- Keeps grease in a ball bearing and splash and dust out, yet lets old grease escape when a gun pumps new grease in.
- It sits on a steel disc 0.4 mm thick with a 32.8 mm hole. The disc's inner face, toward the balls, is the datum.
- It rubs on a ground steel ring, 29.6 mm in diameter, turning at 1,000 rpm.
- Inward, a moving cage comes to within 1.48 mm of the datum.
- Outward, a collar of 30.3 mm outside diameter turns with the ring and ends 1.1 mm from the datum. The rest of that turning part stays at least 2.0 mm away.
- Lithium grease, -15 to 80 °C, 200,000 a year.

Nitrile stands lithium grease and this temperature range, and the rubbing speed is modest: π × 0.0296 × 1,000 / 60 = 1.55 m/s. I compression mould it straight onto the primed steel disc, so there is no separate joint to leak.

The rubber wraps the disc's edge and covers both faces out to 36 mm, 0.9 mm thick. That leaves 0.58 mm to the cage and at least 0.7 mm to the turning part outside.

The lip leans 40° outward. Pressure from the grease side lifts it, and splash from outside presses it onto the ring. Its free edge is 29.1 mm in diameter, a squeeze of 0.25 mm a side. It thins from about 0.57 mm at the root to 0.3 mm at the tip, so it bends near the edge. Drawn free, the tip stops 0.87 mm short of the collar, which leaves room for the ring to bend it outward. The lifting pressure has to be tested.

CAD program (build123d, mm):

```python
"""Seal lip. Bonded round the carrier's inner edge, and drawn free. The lip leans outward: the ring bends it 0.3 further that way,
it presses with 0.1 N a mm, and old grease lifts it at about 2 bar."""

import math
from build123d import *

INNER_D = 29.6  # UC 204
SHEET_T = 0.4
CARRIER_BORE = 32.8
LIP_HEEL_D, LIP_COVER = 36, 0.9  # rubber on both faces of the carrier
LIP_LEAN, LIP_TIP, LIP_CROOK, LIP_GRIP = math.radians(40), 0.3, 1, 0.5
LIP_R = (INNER_D - LIP_GRIP) / 2  # the sealing edge, in the plane of the disc's inner face, z = 0
LIP_CREST = (LIP_R + LIP_TIP * math.sin(LIP_LEAN), LIP_TIP * math.cos(LIP_LEAN))  # the outer corner of the tip


def corners(sketch, *points):
    """The sketch's vertices nearest to the given points."""
    return [sketch.vertices().sort_by_distance(p)[0] for p in points]


edge, heel, top = CARRIER_BORE / 2, LIP_HEEL_D / 2, SHEET_T + LIP_COVER
knee, crook = (LIP_R + LIP_COVER / math.tan(LIP_LEAN), -LIP_COVER), (LIP_R + LIP_CROOK, -0.1)
with BuildPart() as lip:
    with BuildSketch(Plane.XZ) as section:
        Polygon((LIP_R, 0), knee, (heel - 0.1, -LIP_COVER), (heel, 0), (edge, 0), (edge, SHEET_T), (heel, SHEET_T),
                (heel - 0.1, top), (edge - 0.2, top), crook, LIP_CREST, align=None)
        fillet(corners(section, knee, crook), LIP_TIP)
    revolve(axis=Axis.Z)

result = lip.part
```
